Locking pliers need an upper jaw, fixed for good in a sheet-steel handle. Take the main pivot as datum, with X running back along the handle.
- The handle's cheeks are 7.12 mm apart inside. Its closed back lies at Y 17 at the front edge (X −25.7), Y 17.4 at X −10 and Y 15.6 at X 10, with 2.9 mm inside corners.
- The moving jaw's hub turns below, reaching 9.1 mm above the pivot and 10.4 mm in front of it.
- The jaws meet on a line through the pivot that falls 9.5° toward the tips, 62 mm out. The crests of the other jaw's teeth, 31 to 57 mm out, stay within 1 mm of that line.
- Between 22.5 and 27.8 mm out, the other jaw carries a 0.2 mm wide blade for soft wire. Just in front of the blade, up to 31 mm out, a hump on that jaw rises 0.8 mm above the line to keep the wire in.
- The work pushes this jaw upward with 3 kN, 42 mm out.
- It grips flats, pipes and rounded nuts. 300,000 a year.

Teeth and a cutting edge need hard, tough steel, and the volume pays for dies: 42CrMo4, drop forged with 6° of draft from the middle plane, then hardened to about 50 HRC. Hardening comes after broaching and after brazing into the handle, as the brazing heat would soften a hardened jaw; the braze is copper, which stands the 850 °C that hardening takes.

The tang is 7.04 mm thick, which leaves a 0.04 mm braze gap at each cheek. Its crown follows the handle's back, so the upward load at the front bears on steel and the braze keeps the rear end from swinging down. A shoulder butts on the handle's front edge, and a dimple on each flank takes the staking.

The body stays thin, but the tooth pad is 11 mm wide to spread the bite. Teeth at 2.3 mm pitch follow a curve hollowed up to 3.7 mm for round work. They run straight across, so a broach cuts them in one pass.

Opposite the blade sits a bevelled anvil with a 1.2 mm land, wide enough for the blade to land on despite side play.

CAD program (CadQuery, mm):

```python
"""Fixed jaw. The main pivot, A1, lies 2.5 mm below the origin; Z 0 is the middle plane."""

import cadquery as cq
from math import cos, radians, sin, tan

A1 = (0, -2.5)
SHEET = 1.9
JAW = 7
PAD = 11
TANG, BRAZE_GAP = JAW + 0.04, 0.04  # the fixed jaw holds the cheeks apart, with 0.12 of side play for the moving jaw
CHEEK = TANG / 2 + BRAZE_GAP + SHEET
DRAFT, SHOULDER_DRAFT, EDGE = 6, 4, 0.8
FIXED_JAW = [(-27, 15.7, 1.5), (-44.4, 10, 55), (-60, -7.4, 1.5), (-54, -9, 2), (-37, -3.5, 2), (-31, -8.6, 2), (-21.5, -7.2, 2),
             (-19, -3.5, 2), (-12, -2.5, 2), (-8.5, 7.6, 8), (8, 7.6, 2), (8, 14.4, 2), (-10, 15.6, 60),
             (-24.6, 14.9, 2)]  # the tang reaches over the main pivot and is bedded in the handle's back
FIXED_PAD = [(-62, -14, 1.5), (-54, -12.6, 5), (-41, -6.5, 10), (-32.2, -7.2, 1.5), (-31, 1.2, 2.5), (-42.5, 1.9, 20),
             (-54.5, -4.7, 15), (-59.6, -6, 2), (-61.6, -9.5, 8)]
FIXED_FLUTE = [(-47, 2.6), (-40.5, 6.9), (-33.8, 10.2)]
FIXED_PANEL = (-29.8, 5.9), 13
FLUTE, PANEL, RECESS, RECESS_DRAFT = 2.4, (16.2, 5.6), 0.5, 25
MOUTH = cq.Location((*A1, 0), (0, 0, 1), 9.5)
TIP_GAP, EDGE_GAP, TOOTH_PITCH, TOOTH_DEPTH = 0.2, 0.02, 2.3, 1.2  # under load the pivot's play lets tips and edges meet together
FIXED_CRESTS = ((-56.7, TIP_GAP / 2), (-49, 2.1), (-42, 3.6), (-39, 3.7), (-33.7, 2.3))
FIXED_NOTCH = [(-31, 1.3), (-29, 1.7)]
CUTTER, BEVEL, RELIEF = (-27.8, -22.5), 35, 0.4  # the cutter ends just inside the cheeks; behind it the jaws stand clear
ANVIL = 1.2
HOLLOW, HOLLOW_FLOOR, HOLLOW_SLOPE = (-32, -19.5, 7.4), 1.5, 12  # front, back and width of the hollow beside each edge
NECK = 132.5
FIXED_ROWS = ((-28, -30, 16.3, CHEEK, 4.8), (-10, -30, 16.8, CHEEK, 4.8), (10, -30, 15, CHEEK, 4.8), (30, -26, 12.4, CHEEK, 4.8))
FIXED_SIDE = [(-25, 19, 0), (-26.1, 13, 5), (-24.3, -2, 60), (-20, -15, 14), (-11, -20.7, 12), (40, -9.6, 120), (72, -9, 10),
              (80, -12, 0), (NECK, -12, 0), (NECK, 19, 0)]
DIMPLE, DIMPLE_BALL, DIMPLE_DEPTH = (-21.5, -0.2), 3.5, 0.8


def outline(corners):
    """A closed outline with rounded corners."""
    points = [cq.Vector(x, y) for x, y, _ in corners]
    path = cq.Workplane()
    for i, corner in enumerate(points):
        radius = corners[i][2]
        before = (points[i - 1] - corner).normalized()
        after = (points[(i + 1) % len(points)] - corner).normalized()
        half = before.getAngle(after) / 2
        reach = radius / tan(half)
        start, end = corner + before * reach, corner + after * reach
        path = path.lineTo(start.x, start.y) if i else path.moveTo(start.x, start.y)
        if radius:
            middle = corner + (before + after).normalized() * (radius / sin(half) - radius)
            path = path.threePointArc(middle, end)
    return path.close()


def blend(rows, step):
    """Rows at even steps, on curves that pass through the given rows and never overshoot them."""
    rates = [[(v - u) / (b[0] - a[0]) for u, v in zip(a, b)] for a, b in zip(rows, rows[1:])]
    slopes = [rates[0], *([2 * p * q / (p + q) if p * q > 0 else 0 for p, q in zip(a, b)] for a, b in zip(rates, rates[1:])), rates[-1]]
    length = rows[-1][0] - rows[0][0]
    count = round(length / step)
    for i in range(count + 1):
        x = rows[0][0] + length * i / count
        k = sum(row[0] < x for row in rows[1:-1])
        h = rows[k + 1][0] - rows[k][0]
        t = (x - rows[k][0]) / h
        yield [a + (b - a) * t * t * (3 - 2 * t) + h * t * (1 - t) * (p * (1 - t) - q * t)
               for a, b, p, q in zip(rows[k], rows[k + 1], slopes[k], slopes[k + 1])]


def trough(rows, wall):
    """The room in a pressed channel, under its rounded back."""
    _, low, _, half, radius = rows[0]
    back = [(x, high - wall) for x, _, high, _, _ in blend(rows, 2.5)]
    return (
        cq.Workplane(origin=(0, 0, wall - half))
        .moveTo(back[0][0], low + wall)
        .lineTo(*back[0])
        .spline(back[1:], includeCurrent=True)
        .lineTo(back[-1][0], low + wall)
        .close()
        .extrude(2 * (half - wall))
        .edges("%BSPLINE")
        .fillet(radius - wall)
    )


def dimple(face):
    """The staking punch's ball, sunk into the face at that height."""
    return cq.Workplane(origin=(*DIMPLE, face + DIMPLE_BALL - DIMPLE_DEPTH)).sphere(DIMPLE_BALL)


def slab(corners, height, lean=DRAFT):
    """An outline raised from the parting, with draft and a rounded edge."""
    return outline(corners).extrude(height, taper=lean).faces(">Z").edges().fillet(EDGE)


def pocket(corners, floor, lean=DRAFT):
    """The room above a forged floor."""
    return slab(corners, PAD / 2 - floor, lean).mirror("XY", (0, 0, PAD / 4))


def bed():
    """The fixed handle's back and all beyond it, a braze gap closer: it gives the tang its round crown and its shoulder."""
    lean = cq.Vector(-sin(radians(SHOULDER_DRAFT)), 0, cos(radians(SHOULDER_DRAFT))) * PAD
    face = cq.Face.makeFromWires(outline(FIXED_SIDE).val()).moved(cq.Location(lean * -1))
    back = cq.Workplane(obj=cq.Solid.extrudeLinear(face, lean * 2))
    return back.cut(trough(FIXED_ROWS, SHEET)).translate((-BRAZE_GAP, -BRAZE_GAP, 0))


def groove(flute, height):
    """The tapered cutter of a curved flute, sunk from that height."""
    points = [cq.Vector(*p) for p in flute]
    arc = cq.Edge.makeThreePointArc(*points)
    centre, r = arc.arcCenter(), FLUTE / 2
    outer = [p + (p - centre).normalized() * r for p in points]
    inner = [p - (p - centre).normalized() * r for p in points]
    return (
        cq.Workplane(origin=(0, 0, height))
        .moveTo(outer[0].x, outer[0].y)
        .threePointArc(outer[1], outer[2])
        .threePointArc(points[2] + arc.tangentAt(1) * r, inner[2])
        .threePointArc(inner[1], inner[0])
        .threePointArc(points[0] - arc.tangentAt(0) * r, outer[0])
        .close()
        .extrude(-2 * RECESS, taper=RECESS_DRAFT)
    )


def forging(body, thickness, pad, flute, panel, side, sunk):
    """A jaw as it leaves the dies; side is 1 above the mouth and -1 below it."""
    front, back, width = HOLLOW
    hollow = pocket([(s, h * side, 3) for s, h in ((front, -width), (back, -width), (back, width), (front, width))], HOLLOW_FLOOR, RECESS_DRAFT)
    hollow = hollow.rotate((0, 0, HOLLOW_FLOOR), (1, 0, HOLLOW_FLOOR), side * HOLLOW_SLOPE)
    top = thickness / 2 + RECESS
    centre, angle = panel
    recess = (
        cq.Workplane(origin=(0, 0, top))
        .pushPoints([centre])
        .slot2D(*PANEL, angle)
        .extrude(-2 * RECESS, taper=RECESS_DRAFT)
    )
    return (
        body.union(slab(pad, PAD / 2))
        .cut(groove(flute, top))
        .cut(recess)
        .cut(hollow.val().moved(MOUTH))
        .cut(sunk)
        .mirror("XY", union=True)
    )


def fixed_forging():
    return forging(slab(FIXED_JAW, TANG / 2).cut(bed()), TANG, FIXED_PAD, FIXED_FLUTE, FIXED_PANEL, 1, dimple(TANG / 2))


def mouth(crests, root, side):
    """What the broach takes from a jaw: over the flat tip, the teeth and the cutting edge."""
    teeth = [(s, h + side * TOOTH_DEPTH * (i % 2)) for i, (s, h) in enumerate(blend(crests, TOOTH_PITCH / 2))]
    cutter = [(s, side * EDGE_GAP / 2) for s in CUTTER]
    front, back, clear = crests[0][0] - PAD, CUTTER[1] + PAD / 2, -side * PAD
    relief = [(s, side * RELIEF) for s in (CUTTER[1] + RELIEF, back)]
    return [(front, crests[0][1]), *teeth, *root, *cutter, *relief, (back, clear), (front, clear)]


forged = fixed_forging()
crests = FIXED_CRESTS
root = FIXED_NOTCH
side = 1
land = ANVIL

broach = cq.Workplane().polyline(mouth(crests, root, side)).close().extrude(PAD, both=True)
part = forged.cut(broach.val().moved(MOUTH))

for up in (1, -1):  # ground bevels
    foot, top = [(side * (EDGE_GAP / 2 + h), up * (land / 2 + h * tan(radians(BEVEL)))) for h in (0, JAW)]
    bevel = (
        cq.Workplane("YZ", origin=(CUTTER[0], 0, 0))
        .polyline([foot, top, (foot[0], top[1])])
        .close()
        .extrude(CUTTER[1] - CUTTER[0])
    )
    part = part.cut(bevel.val().moved(MOUTH))

result = part
```
